In a palletizing robot's wrist a toothed belt runs in an open pocket beside an upright motor. This part closes the pocket against dust and splashes.

Sizes are in mm from the tool axis, on the flat deck round the pocket.
- Pocket: 24.5 radius round the axis, running back under the motor.
- Motor: its flange edge is 20.4 behind the axis and moves 0.75 either way when the belt is tightened. The cover must close up to it.
- A turning tube, 20 across, rises through the cover to 9 above the deck. A rubber ring on it needs 6 of height, and its lip rubs on the cover at about 13 radius.
- Side plates stand 35 to one side and 40 to the other; the deck ends 48 ahead.
- M4 threads: 13 behind at ±29, 32 ahead at ±24.
- 60 a year.

The motor's edge moves with the belt's tension, so a cover with round holes would leave a gap there. I let the cover move too. Its four screw holes and the tube's hole are slots with 1.5 mm of travel, so it slides up to the motor before it is screwed down. A bead of liquid gasket seals it to the deck. The bead also runs along the motor's edge, because the joint there lies over the open pocket for 43 mm.

The tube's slot is 21 mm wide. With the cover pushed to either end, its edge lies at most 12 mm from the axis, so the sealing lip at about 13 mm always runs on metal.

The tube and its ring leave 3 mm for the cover. I take 2 mm of 5052 aluminium, light at the arm's tip and flat enough for the lip. The plate is 60 × 68 mm, which laps the pocket on three sides and clears the nearer side plate by 1 mm. It is laser-cut, with nothing to bend.

The model, in build123d:

```python
"""Belt cover. It slides up to the motor's flange, wherever the belt's tension has put that, and is bedded on liquid gasket.

x runs ahead from the wrist's pivot, so the tool axis lies at x = 150; z = 0 is the deck."""

from build123d import *

TOOL_X = 150
METRIC = {3: (0.5, 3.4, 5.5, 2.5), 4: (0.7, 4.5, 7, 3), 5: (0.8, 5.5, 8.5, 4), 6: (1, 6.6, 10, 5), 8: (1.25, 9, 13, 6), 10: (1.5, 11, 16, 8), 12: (1.75, 13.5, 18, 10)}
BELT_CENTRES = 50.42
MOTOR_SLIDE = 1.5
SMALL_MOTOR_W = 60
COVER_END, COVER_W, COVER_T, COVER_SCREWS = 190, 68, 2, [(137, -29), (137, 29), (182, -24), (182, 24)]
GUIDE_D = 20
GUIDE_PLAY = 1
SMALL_MOTOR_X = TOOL_X - BELT_CENTRES


def clear(size):
    return METRIC[size][1]


start = SMALL_MOTOR_X + SMALL_MOTOR_W / 2
with BuildPart() as cover:
    with BuildSketch():
        with Locations(((start + COVER_END) / 2, 0)):
            RectangleRounded(COVER_END - start, COVER_W, 4)
        with Locations(*COVER_SCREWS):
            SlotCenterToCenter(MOTOR_SLIDE, clear(4), mode=Mode.SUBTRACT)
        with Locations((TOOL_X, 0)):
            SlotCenterToCenter(MOTOR_SLIDE, GUIDE_D + GUIDE_PLAY, mode=Mode.SUBTRACT)
    extrude(amount=COVER_T)

result = cover.part
```
